- Half the handle of a toy screwdriver for a hand three years old. Two of them close round the blade.
- Datum: the blade's tip; x runs along the blade; the halves meet in the plane of its axis; mm.
- Blade (PA6, can't be welded to most plastics): 6.8 shank up to x 46; collar, 10 across, from x 46.2 to 48.2; then a square tang on its corner, 9.4 across corners, to x 60.
- The handle may start at x 44, no earlier, to clear walls beside the screws.
- Load: 0.45 N m twist, and a push along the blade.
- 100,000 a year, from one shape if possible.

The tool budget favours one shape used twice, so each half has pins on one side and sockets on the other, at x 66 and 88. Turned half round the axis, a second copy fits the first. The pins are 1.9 mm and the sockets 2.1.

ABS welds to itself along the seam. It won't bond to the nylon blade, so the blade is trapped by shape. Ribs at x 49.2 and 58, which taper from 1.3 mm thick at the wall to 1.1 at the seam, have V-notches, which together make the square that takes the twist. The collar sits between the front wall and the first rib, which stop it both ways.

The handle runs from x 44 to 100 and swells to 21 mm across near its end, where a small palm closes on it. At that radius, 0.45 N m needs 43 N of grip. Rows of shallow dimples help damp fingers.

The shell is 1.8 mm thick and open at the seam, so it comes out of a plain two-part mould with no slides.

The part in build123d (millimetres):

```python
"""Grip. One of two like halves: a pin on one side, a socket on the other."""

import math
from build123d import *

WALL, DRAFT = 1.8, 1.0
SLOPE = math.tan(math.radians(DRAFT))
BOND = 0.1  # play all round the blade's shank in the handle's mouth
HANDLE_X, DRIVER_L, SHANK_D, TANG_END = 44, 100, 6.8, 60
RIGHT, LEFT = FRONT, BACK = -1, 1


def flat(points, plane=Plane.XY, radius=0):
    """A face on the plane through the points, its corners rounded by radius."""
    face = Face(Wire.make_polygon([(*p, 0) for p in points]))
    return plane * (face.fillet_2d(radius, face.vertices()) if radius else face)


def curved(runs, plane=Plane.XY):
    """A face bounded by runs of points: two make a line, three an arc, more a spline; gaps are closed by lines."""
    edges = []
    for run, following in zip(runs, runs[1:] + runs[:1]):
        points = [Vector(*p) for p in run]
        if len(points) > 3:
            edges.append(Edge.make_spline(points))
        elif len(points) > 1:
            edges.append(Edge.make_three_point_arc(*points) if len(points) == 3 else Edge.make_line(*points))
        if (points[-1] - Vector(*following[0])).length > 1e-6:
            edges.append(Edge.make_line(points[-1], Vector(*following[0])))
    return plane * Face(Wire(edges))


def along(face, x0, x1):
    """A face drawn in y and z, run from x0 to x1."""
    return Solid.extrude(Plane.YZ.offset(x0) * face, (x1 - x0, 0, 0))


def skin(faces, ruled=True):
    return Solid.make_loft([face.outer_wire() for face in faces], ruled)


def oblong(x0, x1, y0, y1, inset=0):
    return [(x0 + inset, y0 + inset), (x1 - inset, y0 + inset), (x1 - inset, y1 - inset), (x0 + inset, y1 - inset)]


def inward(points, by):
    """An anticlockwise polygon with each side moved in by so much."""
    out = []
    for before, here, after in zip(points[-1:] + points[:-1], points, points[1:] + points[:1]):
        a, b = (Vector(*here) - Vector(*before)).normalized(), (Vector(*after) - Vector(*here)).normalized()
        shift = Vector(-a.Y - b.Y, a.X + b.X) * (by / (1 + a.dot(b)))
        out.append((here[0] + shift.X, here[1] + shift.Y))
    return out


def drafted(points, z0, z1, radius=0, slope=SLOPE, plane=Plane.XY):
    """A prism on an anticlockwise polygon that narrows from z0 to z1."""
    return skin([flat(points, plane.offset(z0), radius), flat(inward(points, abs(z1 - z0) * slope), plane.offset(z1), radius)])


def rod(start, end, d, end_d=None):
    """A cylinder, or a cone, from one point to another."""
    way = Vector(end) - Vector(start)
    plane = Plane(start, z_dir=way)
    return Solid.make_cone(d / 2, end_d / 2, way.length, plane) if end_d else Solid.make_cylinder(d / 2, way.length, plane)


def post(x, y, z0, z1, d, slope=SLOPE):
    """An upright pin of diameter d at z0 that narrows toward z1."""
    return rod((x, y, z0), (x, y, z1), d, d - 2 * slope * abs(z1 - z0))


def about_x(profile, angle=360):
    return Solid.revolve(profile, angle, Axis.X)


def tang(play=0):
    """A square, on its corner, that takes the torque."""
    r = SHANK_D / 2 + 1.3 + play
    return along(flat([(r, 0), (0, r), (-r, 0), (0, -r)]), HANDLE_X + 4, TANG_END)


GRIP = [(HANDLE_X + 0.8, 7.1), (56, 8), (72, 9.7), (86, 10.5), (93, 10.1), (98, 7.7), (DRIVER_L, 3.5)]


def grip_body(inset=0):
    """Half the handle, above z = 0."""
    curve = inward([(HANDLE_X + 0.8, -9), (DRIVER_L, -9), *GRIP[::-1]], inset)[2:][::-1]
    nose = [(HANDLE_X + inset, 0)] + ([] if inset else [(HANDLE_X + 0.1, 6.4)])
    curve[0] = (HANDLE_X + max(inset + 0.1, 0.8), curve[0][1])
    return about_x(curved([nose, curve, [(curve[-1][0], 0)]]), 180)


def grip_mouth():
    return rod((HANDLE_X - 1, 0, 0), (HANDLE_X + 2.1, 0, 0), SHANK_D + 2 * BOND)


with BuildPart() as part:
    add(grip_body())
    add(grip_body(WALL), mode=Mode.SUBTRACT)
    # Ribs round the tang, pins and sockets
    envelope = grip_body(WALL / 2)
    add([drafted(oblong(x - 0.75, x + 0.75, -12, 12), 12, 0) & envelope for x in (HANDLE_X + 5.15, TANG_END - 2, 76)])
    add([tang(0.15), grip_mouth()], mode=Mode.SUBTRACT)
    for x, y in ((66, 4.7), (88, 6.2)):
        add([post(x, s * y, 12, 0, 4.9) & envelope for s in (RIGHT, LEFT)])
        add(post(x, y, 0, -2.5, 1.9))
        add(post(x, -y, 0, 3.5, 2.1), mode=Mode.SUBTRACT)
    # Dimples
    dimples, spine = [], Edge.make_spline([Vector(*p) for p in GRIP])
    for degrees, first, count in ((0, 53, 3), (0, 85, 3), (27, 54, 9), (-27, 54, 9), (50, 67, 6), (-50, 67, 6)):
        for k in range(count):
            x = first + k * (5.1 if degrees else 4.6)
            r = spine.intersect(Plane.YZ.offset(x))[0].Y
            y, z = r * math.sin(math.radians(degrees)), r * math.cos(math.radians(degrees))
            dimples.append(post(x, y, z + 1.5, z - 0.55, 1.45, 0.1))
    add(dimples, mode=Mode.SUBTRACT)

result = part.part
```
